The upper half of a welded suction accumulator for car air conditioning closes the vessel above and carries two upright 19 mm aluminium pipes, brazed in on the vessel's axis and 27 mm off it. Measured down from the top, an aluminium band 30 mm wide and curved to 44.5 mm radius is welded on at 34.5 to 64.5 mm, a 76 mm baffle hangs inside at 24 to 50 mm and needs a free ring of 750 mm² round it, and the lower half, 89 mm outside, enters from 80 mm and is welded round at 88 mm. Proof pressure is 25 bar, a 100 N push may act on the off-axis pipe 233 mm above the top, road salt is present, and 50,000 are needed a year.

Pipes and band are aluminium, so the shell is too: 6061, drawn soft in three draws and solution-treated to T4. The wall is 3.04 mm. Hoop stress at proof is only 2.5 × 86 / (2 × 3.04) = 35 MPa; the rest is for the pipes' leverage, which still puts up to about 95 MPa in the dome, too much as a repeated load.

That push gives 23.3 N·m at the off-axis port. In a plain hole the braze would be 3 mm long and carry 27 MPa of shear. Collars extruded 4 mm inward make it 7 mm and 12 MPa. The ports are 19.2 mm, for a 0.1 mm brazing gap.

The outside is 89 mm, which suits the band and leaves 864 mm² round the baffle. Below the band the wall widens to a 94 mm rim. Its seat is turned to 89.3 mm, 8 mm deep, and ends in a shoulder that stops the lower half. A small lead-in helps the two together.

CAD program (FreeCAD, mm):

```python
"""Upper shell."""

import FreeCAD as App
import Part
from FreeCAD import Vector
from math import asin, cos, pi, radians, sin, tan

CAN_D = 89
HEAD_WALL = 3.04
CROWN_R, KNUCKLE_R = 89, 14
RIM_D, RIM_FROM, RIM_TO, RIM_END, RIM_BLEND = 94, 72, 79, 88, 8
LAP, LAP_PLAY, LAP_LEAD = 8, 0.3, 0.5  # the lower shell enters the rim's turned seat up to its shoulder
PORT_HOLE = 19.2  # brazing gap round the pipes
PORT_COLLAR_H, PORT_COLLAR_T = 4, 1.6  # extruded inward, for a brazed lap of over three pipe walls
OUTLET_OFFSET = 27
RIM_BORE = CAN_D + LAP_PLAY
PORTS = [(0, 0), (OUTLET_OFFSET, 0)]


def cup(inset, height, rim=False):
    """The solid within a shell's outside (inset 0) or inside (inset its wall), dome down."""
    r, crown, knuckle = CAN_D / 2 - inset, CROWN_R - inset, KNUCKLE_R - inset
    slope = asin((r - knuckle) / (crown - knuckle))
    step = (RIM_D - CAN_D) / 2
    side = [(r, RIM_FROM), (r + step, RIM_TO), (r + step, height)] if rim else [(r, height)]

    knuckle_z = CROWN_R - (crown - knuckle) * cos(slope)
    middle = (slope + pi / 2) / 2
    bottom = Vector(0, 0, CROWN_R - crown)
    crown_end = Vector(crown * sin(slope), 0, CROWN_R - crown * cos(slope))
    knuckle_end = Vector(r, 0, knuckle_z)
    crown_arc = Part.Arc(
        bottom,
        Vector(crown * sin(slope / 2), 0, CROWN_R - crown * cos(slope / 2)),
        crown_end,
    )
    knuckle_arc = Part.Arc(
        crown_end,
        Vector(r - knuckle + knuckle * sin(middle), 0, knuckle_z - knuckle * cos(middle)),
        knuckle_end,
    )
    outline = Part.makePolygon(
        [knuckle_end, *[Vector(x, 0, z) for x, z in side], Vector(0, 0, height), bottom]
    )
    profile = Part.Wire([crown_arc.toShape(), knuckle_arc.toShape(), *outline.Edges])
    body = Part.Face(profile).revolve(Vector(0, 0, 0), Vector(0, 0, 1), 360)

    if rim:
        for z, radius in [(RIM_FROM, RIM_BLEND + inset), (RIM_TO, RIM_BLEND + HEAD_WALL - inset)]:
            edges = [
                e for e in body.Edges
                if not e.Degenerated
                and isinstance(e.Curve, Part.Circle)
                and abs(e.CenterOfMass.z - z) < 0.01
            ]
            body = body.makeFillet(radius, edges)
    return body


def port_cylinders(radius, height):
    """A cylinder on each port, up from the XY plane."""
    return Part.makeCompound([Part.makeCylinder(radius, height, Vector(x, y, 0)) for x, y in PORTS])


# their ends follow the dome
collars = port_cylinders(PORT_HOLE / 2 + PORT_COLLAR_T, RIM_FROM).cut(
    cup(HEAD_WALL, RIM_END).translated(Vector(0, 0, PORT_COLLAR_H))
)
ports = port_cylinders(PORT_HOLE / 2, RIM_END)

lead_h = LAP_LEAD / tan(radians(60 / 2))
seat = Part.makeCylinder(RIM_BORE / 2, LAP, Vector(0, 0, RIM_END - LAP))
lead = Part.makeCone(RIM_BORE / 2, RIM_BORE / 2 + LAP_LEAD, lead_h, Vector(0, 0, RIM_END - lead_h))

shell = (
    cup(0, RIM_END, rim=True)
    .cut(cup(HEAD_WALL, RIM_END, rim=True).cut(collars))
    .cut(ports)
    .cut(seat)
    .cut(lead)
)

result = shell
Part.show(result)
```
